Job: seal a plastic box to a pool's thin steel wall, and cushion the liner on the wall's other face. The same piece goes on both faces, so two per pool and 16,000 a year.

From the opening's centre: the wall is cut 143 mm square, with twelve 8 mm holes. The plastic flanges are 190 mm square with a 140 mm square mouth, and press with lands about 3 mm wide and a 9.6 mm ring round each screw. The twelve 4.8 mm screws stand on a 168 mm square at 56 mm pitch. Clamped, each gasket has 2.5 mm of space. The wall is curved to a radius of 3200 mm.

Water stands at most 260 mm above the flange's lower edge, 2.6 kPa. It is chlorinated, and the outer face gets sun and frost. The wall's raw cut edge must not touch the liner.

The pressure is tiny, so what matters is rubber soft enough to follow a curved sheet under narrow lands. I choose EPDM of 40 Shore A, which stands chlorine and weather. At 3 mm thick it is squeezed to 2.5 mm, 17%.

It is cut flat with a steel-rule die and bends to the wall when fitted. A 3200 mm radius needs no shaping.

The outline matches the flange, 190 mm square with 4 mm corners. The mouth is 140 mm, so the rubber reaches 1.5 mm past the wall's cut edge on every side and keeps the liner off it.

Screw holes are 5 mm, close round the 4.8 mm screws. The frame is 25 mm wide, which leaves 8.5 mm of rubber outside each hole and 11.5 mm inside, so the die cuts no thin webs.

CAD program (FreeCAD, mm):

```python
"""Skimmer gasket."""

import FreeCAD as App
import Part
from FreeCAD import Vector

R = 3200
MOUTH = 140
MOUTH_R = 2
FLANGE = 190
SCREW_PITCH = 56
GASKET_T, GASKET_CORNER, GASKET_HOLE = 3, 4, 5  # the skimmer's gaskets are of 40 Shore A; each is squeezed to 2.5 mm, by 17%
FLANGE_SCREWS = [(i * SCREW_PITCH, j * SCREW_PITCH) for i in (-1.5, -0.5, 0.5, 1.5) for j in (-1.5, -0.5, 0.5, 1.5) if 1.5 in (abs(i), abs(j))]


def barrel(z):
    """All that lies inside the wall's curve, taken z further out."""
    cylinder = Part.makeCylinder(R + z, 2 * FLANGE, Vector(0, 0, -FLANGE))
    return cylinder.rotated(Vector(0, 0, 0), Vector(1, 0, 0), 90).translated(Vector(0, 0, -R))


def gasket(outline, t):
    """Flat rubber at its free thickness, as it lies curved on the wall."""
    return outline.common(barrel(t)).cut(barrel(0))


def rounded_block(side, radius):
    """Square block centred on the origin, its upright edges rounded."""
    height = 4 * GASKET_T
    block = Part.makeBox(side, side, height, Vector(-side / 2, -side / 2, -height / 2))
    upright = [e for e in block.Edges if abs(e.tangentAt(e.FirstParameter).z) > 0.9]
    return block.makeFillet(radius, upright)


mouth = rounded_block(MOUTH, MOUTH_R)
holes = [Part.makeCylinder(GASKET_HOLE / 2, 4 * GASKET_T, Vector(x, y, -2 * GASKET_T)) for x, y in FLANGE_SCREWS]
outline = rounded_block(FLANGE, GASKET_CORNER).cut(mouth).cut(Part.makeCompound(holes))

result = gasket(outline, GASKET_T)
Part.show(result)
```
